This cover hides the wheels' lift on the end wall of a rail vehicle and rises 25 mm with the wheels; sizes count from the wall's middle, from the rails with the wheels down, and outward from a fixed wall plate. It is screwed to M3 threads at height 330 (0 and 205 to either side) and at the middle, height 45, against faces about 35 out; the lift's parts behind it reach up to 485. Tyres of 170 mm turn at 180 to either side, height 85, and a 64 mm measuring wheel at 63 to the left, height 32; cables leave over the top edge at 145 to either side, within 18 mm of the wall; and grease goes in at the middle, height 415. A fixed panel starts at height 519, passing vehicles allow 38.5 out and 275 to either side, rail lips stand 10 high, and 1,200 a year are needed.

A shell 510 mm wide, about half a metre high and 37 deep would need a very large injection mould, which 1,200 a year hardly repay. I vacuum form it as a tray from 3 mm ABS, then rout the openings and countersink the screw holes in a jig. Walls with 3 degrees of draft, an 8 mm front edge and 32 mm corners let it off the tool.

The front lies on its mounting faces, so the outside is 38.1 mm out and the rim ends about 1 mm short of the wall plate. The top is at 492: raised by 25 it reaches 517, 2 mm below the fixed panel.

The wheels move with the cover, so 5 mm round the tyres and the measuring wheel is enough. Cutting the arches out to the sides leaves a T whose stem comes down to 22 mm, clear of the lips. Two 32 mm notches in the top edge pass the cables, and a 6.5 mm hole admits the grease gun.

CAD program (OpenSCAD, mm):

```openscad
// Short wheel cover.

$fn = 180;
eps = 0.01;

SHELL = 3;  // ABS covers
M3_CLEAR = 3.4;
// Short wall
wheel = 180;
cover = 255;
loom = 145;
cover_screws = [-205, 0, 205];
cover_row = 330;
SKIRT = 22;
AXLE = 85;
ARCH = 90;
SHORT_COVER_TOP = 492;
SHORT_COVER_DEPTH = 37;
COVER_RADIUS = 32;
COVER_TAPER = 3;
COVER_POST_Z = 45;
GREASE_HOLE_Z = 415;
ODOMETER_OFFSET = 117;
ODOMETER_D = 64;
ODOMETER_ARCH = 37;

odometer_centre = [ODOMETER_OFFSET - wheel, ODOMETER_D / 2];
cover_screw_points = concat([for (x = cover_screws) [x, cover_row]], [[0, COVER_POST_Z]]);

module patch(x0, x1, y0, y1) {
    translate([x0, y0]) square([x1 - x0, y1 - y0]);
}

module round_corners(r) {
    offset(r = r) offset(delta = -r) children();
}

// Drills down from z = 0.
module drilled(d, depth) {
    translate([0, 0, -depth - eps]) cylinder(d = d, h = depth + 2 * eps);
}

// For ISO 10642 heads.
module countersunk(size, clear, depth) {
    lead_in = (2.24 * size - clear) / 2;
    drilled(clear, depth);
    translate([0, 0, -lead_in])
        cylinder(r1 = clear / 2, r2 = clear / 2 + lead_in + eps, h = lead_in + eps);
}

module tee() {
    round_corners(4) difference() {
        round_corners(20) difference() {
            patch(-cover - 20, cover + 20, SKIRT, 400);
            for (side = [0, 1]) mirror([side, 0])
                round_corners(ARCH) patch(wheel - ARCH, 600, -200, AXLE + ARCH);
        }
        translate(odometer_centre) hull() {
            circle(ODOMETER_ARCH);
            translate([0, -40]) circle(ODOMETER_ARCH);
        }
    }
}

// What is cut from a wheel cover to leave its T.
module wheel_arches() {
    difference() {
        patch(-cover - 10, cover + 10, -60, AXLE + ARCH + 40);
        tee();
    }
}

// A tapered corner post with its top edge rounded.
module form_corner(r, h, fillet, below) {
    arc_x = r - (h - fillet) * tan(COVER_TAPER) - fillet / cos(COVER_TAPER);
    steps = 24;
    rotate_extrude() polygon(concat(
        [[0, -below], [r + below * tan(COVER_TAPER), -below]],
        [for (i = [0:steps])
            let (a = COVER_TAPER + (90 - COVER_TAPER) * i / steps)
            [arc_x + fillet * cos(a), h - fillet + fillet * sin(a)]],
        [[0, h]]
    ));
}

// The tray as it is formed, before its arches are trimmed; z = 0 at its rim.
module short_cover_form(inset, below = 0) {
    hull()
        for (x = [COVER_RADIUS - cover, cover - COVER_RADIUS],
             y = [COVER_RADIUS - 10, SHORT_COVER_TOP - COVER_RADIUS])
            translate([x, y, 0])
                form_corner(COVER_RADIUS - inset, SHORT_COVER_DEPTH - inset, 8 - inset, below);
}

difference() {
    short_cover_form(0);
    short_cover_form(SHELL, below = eps);
    translate([0, 0, -1]) linear_extrude(SHORT_COVER_DEPTH + 2) wheel_arches();
    for (side = [-1, 1])
        translate([side * loom - 16, SHORT_COVER_TOP - 10, -eps])
            cube([32, 11, 18 + eps]);  // loom way
    for (p = cover_screw_points)
        translate([p[0], p[1], SHORT_COVER_DEPTH]) countersunk(3, M3_CLEAR, SHELL);
    translate([0, GREASE_HOLE_Z, SHORT_COVER_DEPTH]) drilled(6.5, SHELL);
}
```
